A groomer's ring finger works all day inside a steel ring on a pair of scissors, and this piece cushions it. The ring's bore is 19.4 mm across at mid height and flares along a shallow arc to 20.8 mm at its two faces, which are 5.2 mm apart. A 15 mm finger must pass with the piece in place. Groomers with larger fingers pull it out by hand and may put it back later, yet it must not creep out during a thousand strokes a day. Skin, wet hair, disinfectant and blade oil all touch it. Supply 5,000 a year.

Oil and repeated folding by hand call for a flexible, oil-resistant material, so this is NBR rubber, compression moulded.

The outside is a groove that follows the ring's waist. At 19.8 mm across it is 0.4 mm larger than the bore, so the ring squeezes it by 2 % and it does not turn loosely. The groove's edges stand 0.7 mm further out than its waist on each side, which keeps the insert from sliding out either way, yet is shallow enough to snap over the waist and to strip from the mould.

The wall is 1 mm at the waist, which leaves an opening of about 17.4 mm when fitted. The inner face swells toward the finger at mid height, and the lips round over about 0.2 mm beyond the ring's faces, so no steel corner meets the skin. Each lip is 0.8 mm wide, enough for the mould to fill.

The part in CadQuery (millimetres):

```python
"""Finger insert."""

import cadquery as cq

FINGER_BORE = (19.4, 19.4)
FINGER_INSERT_H = 5.2
BORE_FLARE, INSERT_WALL = 0.7, 1
INSERT_LIP, LIP_R = 0.8, 0.2  # no thinner than the mould fills
INSERT_OVERSIZE = 0.4  # on the diameter: the ring squeezes its insert by 2 %
bore = FINGER_BORE
height = FINGER_INSERT_H

r, h = (bore[1] + INSERT_OVERSIZE) / 2, height / 2
rim = r + BORE_FLARE
lip = rim - INSERT_LIP

# The lips are arcs that leave the grip tangentially; crown is their rise above h
sag = lip - (r - INSERT_WALL)
crown = INSERT_LIP / 2 * (h - sag) / (h + sag)
lip_mid = (lip + rim) / 2

ring = (
    cq.Workplane("XZ")
    .moveTo(lip, -h)
    .threePointArc((r - INSERT_WALL, 0), (lip, h))  # grip
    .threePointArc((lip_mid, h + crown), (rim, h))
    .threePointArc((r, 0), (rim, -h))  # seat
    .threePointArc((lip_mid, -h - crown), (lip, -h))
    .close()
    .revolve(360, (0, 0, 0), (0, 1, 0))
)

# Round the two outer rim edges
ring = ring.edges(cq.selectors.RadiusNthSelector(-1)).fillet(LIP_R)

result = ring
```
